- Control knob for a gas tap on a stove's front; 180,000 a year.
- Datum: the fascia's face, on the spindle's axis.
- The spindle is 6 mm across with a flat to 4.6 mm, and its end stands 18.5 mm out. The flat begins 3.5 mm out and faces straight up when the tap is off.
- Two screw heads, 8 mm across and 3.1 mm high, sit 13 mm above and below the axis. They should be hidden and must never be touched.
- The user pushes the knob 3 mm in against 12 N, then turns it up to 135°. Misuse reaches 2 N·m.
- Marks on the fascia lie 25.5 to 30.5 mm from the axis, for off straight above it and for full and simmer 90° and 135° anticlockwise from there, and must stay visible. The user must see which way the knob points.
- Warm, greasy fingers; wiped with detergent.

Hidden screws and visible marks bracket the diameter, and 43 mm covers the one and clears the other by 4 mm. The knob is injection moulded in PA6-GF30, which stays stiff when warm.

Its base stands 4.5 mm off the fascia, so 1.5 mm is left when it is pushed in. The disc is hollow behind to 4.5 mm, and the screw heads then stand inside it with about 3 mm to spare.

Across the face runs a bar for finger and thumb. It is 10.5 mm wide at the knob's base and rises 17 mm from there, so 10.5 mm of it stands above the face. One end slopes down to the face and points to the mark; the other stays tall, so eye and hand can tell them apart. The bar is cored from behind to walls near 2 mm, which avoids sink marks.

The 10 mm hub has a D-shaped bore 14 mm deep, larger all round than the spindle by about 0.5 mm at its mouth and, with the draft, 0.3 mm at its floor. A bought spring clip fills that space and grips the flat, so the plastic need not hold a tight fit.

The part in FreeCAD (millimetres):

```python
"""Knob. z = 0 is its base, 4.5 mm in front of the fascia's face, and z runs toward the user; with the tap off, +y points up."""

import FreeCAD as App
import Part
from FreeCAD import Vector
from math import radians, sin, tan

KNOB_D, KNOB_FACE_D, KNOB_RING_D, KNOB_H, KNOB_LIP, KNOB_WALL = 43, 36, 32, 6.5, 1.5, 2
GRIP_W = 10.5
GRIP_H = 17
GRIP_R = 2.5
GRIP_DRAFT = 3
GRIP_CREST, GRIP_ARCH_R, GRIP_END_R, GRIP_RISE, GRIP_BLEND = 6, 20, 8, 43, 1.5
KNOB_BOSS_D, KNOB_BORE, CLIP_T, CLIP_GRIP, BORE_DRAFT = 10, 14, 0.5, 0.03, 0.6  # hub and its spring clip
SPINDLE_D = 5.95
SPINDLE_FLAT = 4.6

X, Y, Z = Vector(1, 0, 0), Vector(0, 1, 0), Vector(0, 0, 1)


def slope(angle):
    return tan(radians(angle))


def profile(points, across):
    """An upright polygon of (across, z); a third number rounds that corner."""
    corners = [across * p[0] + Z * p[1] for p in points]
    bends = []
    for i, point in enumerate(points):
        corner = corners[i]
        if not any(point[2:]):
            bends.append((corner, corner, corner))
            continue
        radius = point[2]
        back = (corners[i - 1] - corner).normalize()
        ahead = (corners[(i + 1) % len(corners)] - corner).normalize()
        half = back.getAngle(ahead) / 2
        middle = corner + (back + ahead).normalize() * (radius / sin(half) - radius)
        setback = radius / tan(half)
        bends.append((corner + back * setback, middle, corner + ahead * setback))
    edges = []
    for (start, middle, end), following in zip(bends, bends[1:] + bends[:1]):
        if len(set(map(tuple, (start, end)))) > 1:
            edges.append(Part.Arc(start, middle, end).toShape())
        edges.append(Part.LineSegment(end, following[0]).toShape())
    return Part.Face(Part.Wire(edges))


def turned(points):
    """The solid of a profile of (radius, z) about z."""
    solid = profile(points, X).revolve(Vector(0, 0, 0), Z, 360)
    return solid.rotated(Vector(0, 0, 0), Z, -85)  # the seam lies under the grip


def grip(wall):
    """The knob's arched bar, or with a wall the room inside it."""
    r, w, top = KNOB_D / 2, GRIP_W / 2 - wall, GRIP_H - wall
    crest = GRIP_CREST - wall * slope(GRIP_RISE / 2)
    side = profile([
        (wall - r, 0),
        (crest + top / slope(GRIP_RISE), 0),
        (crest, top, GRIP_ARCH_R - wall),
        (wall - r + top * slope(GRIP_DRAFT), top, GRIP_END_R - wall),
    ], Y)
    w_top = w - GRIP_H * slope(GRIP_DRAFT)
    section = profile([(-w, 0), (w, 0), (w_top, GRIP_H), (-w_top, GRIP_H)], X)
    section = section.translated(Y * KNOB_D).extrude(Y * (-2 * KNOB_D))
    beyond = Part.makeBox(KNOB_D, KNOB_D, KNOB_D, Vector(-r, KNOB_FACE_D / 2 - 0.2, -r))
    bar = side.translated(X * -GRIP_W).extrude(X * (2 * GRIP_W)).common(section)
    # the outlines of both flanks, but for the foot
    flanks = [e for e in bar.Edges if abs(e.CenterOfMass.x) > 0.1 and e.CenterOfMass.z > 0.1]
    return bar.makeFillet(max(GRIP_R - wall, 0.5), flanks).cut(beyond)


def spindle_hole(grow):
    """The spindle's D, grown all round, narrowing with the bore's draft."""
    radius = SPINDLE_D / 2 + grow
    flat = SPINDLE_FLAT - SPINDLE_D / 2 + grow
    draft = KNOB_BORE * slope(BORE_DRAFT)
    cone = Part.makeCone(radius, radius - draft, KNOB_BORE).rotated(Vector(0, 0, 0), Z, 90)
    side = profile([
        (-KNOB_BOSS_D, 0),
        (flat, 0),
        (flat - draft, KNOB_BORE),
        (-KNOB_BOSS_D, KNOB_BORE),
    ], Y)
    return cone.common(side.translated(X * -KNOB_BOSS_D).extrude(X * (2 * KNOB_BOSS_D)))


r, face, ring, wall = KNOB_D / 2, KNOB_FACE_D / 2, KNOB_RING_D / 2, KNOB_WALL
boss_r = KNOB_BOSS_D / 2
boss = turned([(0, 0), (boss_r, 0), (boss_r + GRIP_H * slope(1), GRIP_H), (0, GRIP_H)])
hollow = (
    turned([(0, 0), (r - wall + 0.3, 0), (face - 0.8, KNOB_H - wall, 1), (0, KNOB_H - wall)])
    .fuse(grip(wall))
    .removeSplitter()
    .cut(boss)
)

disc, bar = turned([(0, 0), (r, 0), (r - 0.1, KNOB_LIP, 1), (face, KNOB_H, 1), (0, KNOB_H)]), grip(0)
outlines = Part.makeCompound(disc.Edges + bar.Edges)


def is_joint(edge):
    """Whether an edge is where disc and bar meet, above the foot."""
    middle = Part.Vertex(edge.valueAt(edge.getParameterByLength(edge.Length / 2)))
    return edge.CenterOfMass.z > 0.1 and middle.distToShape(outlines)[0] > 1e-3


knob = disc.fuse(bar).removeSplitter()
knob = knob.makeFillet(GRIP_BLEND, [e for e in knob.Edges if is_joint(e)])

# the fine ring in the face, each side of the grip
gap = GRIP_W + 2 * GRIP_BLEND
groove = turned([(ring - 0.4, KNOB_H), (ring, KNOB_H - 0.4), (ring + 0.4, KNOB_H)]).cut(
    Part.makeBox(gap, KNOB_D, KNOB_D, Vector(-gap / 2, -r, -r))
)
bore = spindle_hole(CLIP_T - CLIP_GRIP)

result = knob.cut(groove).cut(hollow).cut(bore).removeSplitter()
Part.show(result)
```
